- Floor, inner side and rear of the earthed output housing on an RF box's left wall. A lid closes the rest.
- Datum, mm: x from the box's centre line, y from its front, z from the chamber plate.
- Box wall at x = -110: M3 threads at (y, z) = (206, 94), (206, 129), (244, 94), (135, 82), (135, 129); the last two also hold the output bracket. An M3 pan head protrudes at (219, 115).
- Through that wall: a live strap at y = 168 to 170, z = 99 to 115, needing 5 of air; a key to its screw at (180, 107); an 8 mm interlock rod at (244, 127).
- Output bracket, y = 150 to 152: stands on the floor, screwed from below at x = -157 and -129, y = 161.
- Lid: inside faces x = -176.5, y = 111.5, z = 135.5; lower edge z = 69.
- Feed flange: 50 square, centred on x = -143, z = 107, enters from the left before y = 150.
- 200 yearly.

One sheet gives the floor, the wall against the box and the rear wall, so few seams are left to leak RF. It is 2 mm 5052-H32, laser-cut and bent, with a conductive conversion coat.

The lid needs threads on three sides. A front lip and a top rear lip, both 14 wide, hold one clinch nut each. An 18 mm skirt on the left holds three. The skirt starts at y = 152.5, behind the bracket. Its top is at z = 87 and the feed's flange reaches down to 82, so a longer skirt would block the flange from the left.

A 44 mm window, centred on y = 175 and z = 107, leaves 11 mm of air round the strap and lets the key through to its screw. The interlock rod has a 9 mm hole, and an 8 mm hole clears the pan head.

Corner reliefs let the bends meet. The holes for two of the lid's nuts lie close to bends, so they are drilled last.

CAD program (build123d, mm):

```python
"""Side tray."""

from build123d import *

WIDTH = 220
SHEET, THIN = 2, 1.5  # the inside radius of every bend is one thickness
GAP = 0.5  # between flanges that meet at a corner
SIDE = WIDTH / 2
FLANGE, FLANGE_HOLE = 18, 11
M3_CLEAR = 3.4
CLINCH = {3: (4.2, 6.3, 1.5), 4: (5.4, 7.9, 2), 5: (6.4, 8.7, 2)}  # thread: shank, body, height
PARTITION_Y = 230  # its rear face
SEAM_Y = PARTITION_Y - FLANGE_HOLE
SEAM_HEIGHTS = (45, 115)
PARTITION_SEAM = [(SEAM_Y, z) for z in SEAM_HEIGHTS]
SEAM_HOLE = 4  # oversize: the output bracket, screwed to the floor here, is held by the box wall too
STRAP_Y = 168
POD_X, POD_Y, POD_Z = -178, (110, 257), (69, 137)
OUTPUT = (-143, 107)
POD_TOP_SCREW, POD_FRONT_SCREW = (-158, 249.5), (-166, 76.5)
POD_LIP = 14
POD_SCREWS, SKIRT_SCREWS = [(206, 94), (206, 129), (244, 94)], [(y, POD_Z[0] + FLANGE_HOLE) for y in (164, 204, 244)]
WINDOW, WINDOW_AT = 44, (STRAP_Y + 7, OUTPUT[1])
BUSH_Y = 150
RETURN_SCREWS = [(BUSH_Y - 15, z) for z in (82, 129)]
STRIKER = 8
STRIKER_AT = (244, 127)
OUTPUT_FEET = [(OUTPUT[0] + x, BUSH_Y + FLANGE_HOLE) for x in (-14, 14)]


def at_x(x):
    """A plane across x; its coordinates are (y, z)."""
    return Plane.YZ.offset(x)


def at_y(y):
    """A plane across y that faces the front; its coordinates are (x, z)."""
    return Plane.XZ.offset(-y)


def at_z(z):
    return Plane.XY.offset(z)


def folded(across, span, corners, thick=SHEET):
    """Sheet folded round the given outside corners, anticlockwise, over a span along the bends."""
    start, end = across(span[0]), across(span[1])
    points, here = [Vector(corner) for corner in corners], corners[0]
    with BuildPart() as sheet:
        with BuildSketch(start):
            with BuildLine():
                for before, corner, after in zip(points, points[1:], points[2:]):
                    leg = Line(here, corner + (before - corner).normalized() * 2 * thick)
                    here = corner + (after - corner).normalized() * 2 * thick
                    TangentArc(leg @ 1, here, tangent=leg % 1)
                Line(here, points[-1])
                offset(amount=thick, side=Side.LEFT)
            make_face()
        extrude(amount=span[1] - span[0], dir=end.origin - start.origin)
    return sheet.part


def punches(plane, centres, diameter, reach=SHEET):
    """Round holes through a sheet that has one face on the plane."""
    with BuildPart() as tools:
        with BuildSketch(plane), Locations(*centres):
            Circle(diameter / 2)
        extrude(amount=reach, both=True)
    return tools.part


(front, rear), low, top, left, relief = POD_Y, POD_Z[0], POD_Z[1] - THIN, POD_X + THIN, 2 * SHEET + GAP
with BuildPart() as tray:
    add(folded(at_x, (left + relief, -SIDE - relief), [(front + THIN, low + POD_LIP), (front + THIN, low), (rear, low), (rear, OUTPUT[1])]))
    add(folded(at_y, (front + THIN + relief, rear - relief), [(left + GAP, low), (-SIDE, low), (-SIDE, top)]))
    with Locations((left, BUSH_Y + GAP, low)):
        Box(relief, rear - BUSH_Y, SHEET, align=Align.MIN, mode=Mode.SUBTRACT)
    add(folded(at_y, (BUSH_Y + SHEET + GAP, rear - relief), [(left, low + FLANGE), (left, low), (OUTPUT[0], low)]))
    with Locations((left + GAP, rear - SHEET, low + relief)):  # the rear wall reaches from the lid to the box
        Box(-SIDE - left - 2 * GAP, SHEET, top - low - 2 * relief, align=Align.MIN)
    add(folded(at_x, (left + relief, -SIDE - relief), [(rear, OUTPUT[1]), (rear, top), (rear - POD_LIP, top)]))
    with BuildSketch(at_x(-SIDE - SHEET)):
        for centres, diameter in (([WINDOW_AT], WINDOW), (POD_SCREWS + RETURN_SCREWS, M3_CLEAR), (PARTITION_SEAM[1:], 8), ([STRIKER_AT], STRIKER + 1)):
            with Locations(*centres):
                Circle(diameter / 2)
    extrude(amount=SHEET, mode=Mode.SUBTRACT)
    add(punches(at_z(low), OUTPUT_FEET, SEAM_HOLE), mode=Mode.SUBTRACT)
    add(punches(at_z(top), [POD_TOP_SCREW], CLINCH[3][0]), mode=Mode.SUBTRACT)
    add(punches(at_y(front + THIN), [POD_FRONT_SCREW], CLINCH[3][0]), mode=Mode.SUBTRACT)
    add(punches(at_x(left), SKIRT_SCREWS, CLINCH[3][0]), mode=Mode.SUBTRACT)

result = tray.part
```
